- Job: closes the top of a delivery robot's chassis, carries the body, and shields both axles at their ends.
- Datum: robot's centre on the ground; x across, y along, z up.
- Rests on four bulkhead tops at z = 153.5, flat to x = ±56, 8 mm thick, at y = ±135 and ±205. Each has M4 threads at x = ±18.
- Chassis rim: 210 x 245 mm over its end flanges, 2 mm below the bulkhead tops, with foam between. M4 nuts at (±52, ±116).
- Body: four mounts with M6 studs at (±80, ±130), 100 N each on bumps.
- A cable grommet for a 25 mm hole at (-56, -78).
- Suspension links and dampers move beyond |y| = 150; stay within |x| = 46 there.
- Chassis floor tongues end at y = ±213, z = 43. Keep above z = 40.
- Outdoors, wet, road grit.
- 150 a year.

One sheet can do all three jobs, so I cut it by laser from 2.5 mm 5052-H32, fold it and powder-coat it. At 150 a year this needs no tooling.

The middle is 210 mm wide and runs to y = ±144, so it covers the chassis rim and reaches under the body mounts. Beyond that it narrows to 88 mm, which keeps it 2 mm inside the suspension's limit. Both ends fold down at y = ±218 to z = 45. Their inner faces stand 2.5 mm clear of the floor tongues, and close off the axles.

A mount sits 24 mm outside the end of its bulkhead's flat top. 100 N x 24 mm on a strip 40 mm wide gives 2,400 / 41.7 = 58 MPa, well inside this alloy's strength.

The twelve M4 holes are 4.8 mm and the M6 holes 6.6 mm, so the welded chassis may be slightly out of place. The bends have a 2.5 mm inner radius, equal to the sheet.

The model, in CadQuery:

```python
"""Deck. The tub's lid; its ends fold down as nose and tail."""

import cadquery as cq

WHEELBASE = 340
AXLE_Y = WHEELBASE / 2
SHEET = 2.5
TUB_Z = 43
TUB_X = 105
TUB_Y = 106
DECK_Z = 153.5
DECK_TOP = DECK_Z + SHEET
NOSE_X = 44
NOSE_Y = 218
SHOULDER_Y = 144
BULKHEAD_Y, BULKHEAD_T, BULKHEAD_SCREW_X = 31, 8, 18
BULKHEAD_SPOTS = [(x, end * AXLE_Y + side * (BULKHEAD_Y + BULKHEAD_T / 2)) for end in (-1, 1) for side in (-1, 1) for x in (-BULKHEAD_SCREW_X, BULKHEAD_SCREW_X)]
DECK_SPOTS = [(x, end * (TUB_Y + 10)) for end in (-1, 1) for x in (-52, 52)]
MOUNTS = [(x, y) for y in (-130, 130) for x in (-80, 80)]
RISER, RISER_D = (-56, -78), 25  # way of the body harness


def edges_at(body, axis, a, b):
    """The edges along "X" (at y, z) or "Z" (at x, y), on both sides of the middle."""

    def here(edge):
        c = edge.Center()
        p, q = (abs(c.y), c.z) if axis == "X" else (abs(c.x), abs(c.y))
        return abs(p - a) < 0.01 and abs(q - b) < 0.01

    return body.edges("|" + axis).filter(here)


# plate
top = cq.Workplane("XY", origin=(0, 0, DECK_Z))
deck = (
    top.rect(2 * TUB_X, 2 * SHOULDER_Y)
    .extrude(SHEET)
    .edges("|Z")
    .fillet(18)
    .union(top.rect(2 * NOSE_X, 2 * NOSE_Y).extrude(SHEET))
)
deck = edges_at(deck, "Z", NOSE_X, SHOULDER_Y).fillet(6)

# nose and tail
flap = (
    cq.Workplane("XY")
    .box(2 * NOSE_X, SHEET, DECK_TOP - (TUB_Z + 2), centered=(True, True, False))
    .edges("|Y and <Z")
    .fillet(10)
)
for end in (-1, 1):
    deck = deck.union(flap.translate((0, end * (NOSE_Y - SHEET / 2), TUB_Z + 2)))

# square bends of inner radius SHEET
deck = edges_at(deck, "X", NOSE_Y - SHEET, DECK_Z).fillet(SHEET)
deck = edges_at(deck, "X", NOSE_Y, DECK_TOP).fillet(2 * SHEET)

# holes
deck = (
    deck.faces(">Z")
    .workplane(origin=(0, 0, DECK_TOP))
    .pushPoints(BULKHEAD_SPOTS + DECK_SPOTS)
    .hole(4.8)
    .pushPoints(MOUNTS)
    .hole(6.6)
    .pushPoints([RISER])
    .hole(RISER_D)
)

result = deck
```
